This is the main beam of a folding sprayer wing. Measure from its inner end, where a 12 mm closing plate seats. Two hinge plates stand on its top from 3 to 483 mm, centred 66 mm either side of the beam's axis. Bought U-bolts for a 178 mm square beam hold a wheel, and bolted clamps a parking stand, the outermost clamp covering 2,013 to 2,153 mm. A stop-button box sits on top, with M5 screws at 1,936 mm, 45 mm behind the axis, and at 1,980 mm, 45 mm ahead of it. The fold cylinder puts up to 24 kN m of bending into the beam at the hinge plates, if the wing snags halfway up. It works outdoors in dust and spray; the beam and its outer 12 mm closing plate must end within 2,200 mm. We need 20 a year.

The clamps fix the outside at 178 mm square, so wall and length are left to choose. A 9.5 mm wall gives a section modulus of about 322,000 mm³, and 24 kN m then makes 75 MPa, low for S355. That leaves room for welds at the hinge plates and for shocks in the field.

The beam is 2,163 mm long. It runs 10 mm past the last clamp, and with its closing plate ends at 2,175 mm.

Standard hollow section only has to be sawn square. A beam folded and welded from plate would add long seams for the same section. The two M5 holes are tapped straight into the top wall, whose 9.5 mm is enough thread for a light box. They lie near the tip, where bending has almost gone. The beam is painted together with its weldment.

CAD program (build123d, mm):

```python
"""Wing toolbar. Its origin is the middle of the beam: the inner end lies at y = -1081.5, x points ahead and z up.
BAR_END_Y, WING_BAR_FROM and STATION_Y are measured from the sprayer's centre line, 2197 inside the inner end."""

from build123d import *

BAR = 178
BAR_WALL = 9.5
BAR_END_Y = 4360
WING_BAR_FROM = 2197
STATION_Y = 4155
STATION_SCREWS = ((-45, -22), (45, 22))
LEFT = (0, 1, 0)
UP = (0, 0, 1)
DOWN = (0, 0, -1)
STANDING = (Align.CENTER, Align.CENTER, Align.MIN)
CUT = Mode.SUBTRACT


def facing(at, way, across=None):
    return Plane(at, x_dir=across, z_dir=way).location


def box_section(width, height, wall, radius=None):
    radius = radius or 2 * wall
    with BuildSketch() as section:
        RectangleRounded(width, height, radius)
        RectangleRounded(width - 2 * wall, height - 2 * wall, radius - wall, mode=CUT)
    return section.sketch


def rod(d, length, at=(0, 0, 0), way=UP, mode=Mode.ADD):
    with Locations(facing(at, way)):
        Cylinder(d / 2, length, align=STANDING, mode=mode)


def bore(d, length, at=(0, 0, 0), way=UP):
    rod(d, length, at, way, CUT)


def about(half):
    return -half, half


def across(section, y0, y1, mode=Mode.ADD):
    """Extrudes a section in x and z from y0 to y1."""
    extrude(Pos(0, y0, 0) * (Plane.XZ * section), y1 - y0, dir=LEFT, mode=mode)


with BuildPart() as toolbar:
    across(box_section(BAR, BAR, BAR_WALL), *about((BAR_END_Y - WING_BAR_FROM) / 2))
    for x, y in STATION_SCREWS:
        bore(5, BAR_WALL, (x, STATION_Y + y - (BAR_END_Y + WING_BAR_FROM) / 2, BAR / 2), DOWN)

result = toolbar.part
```
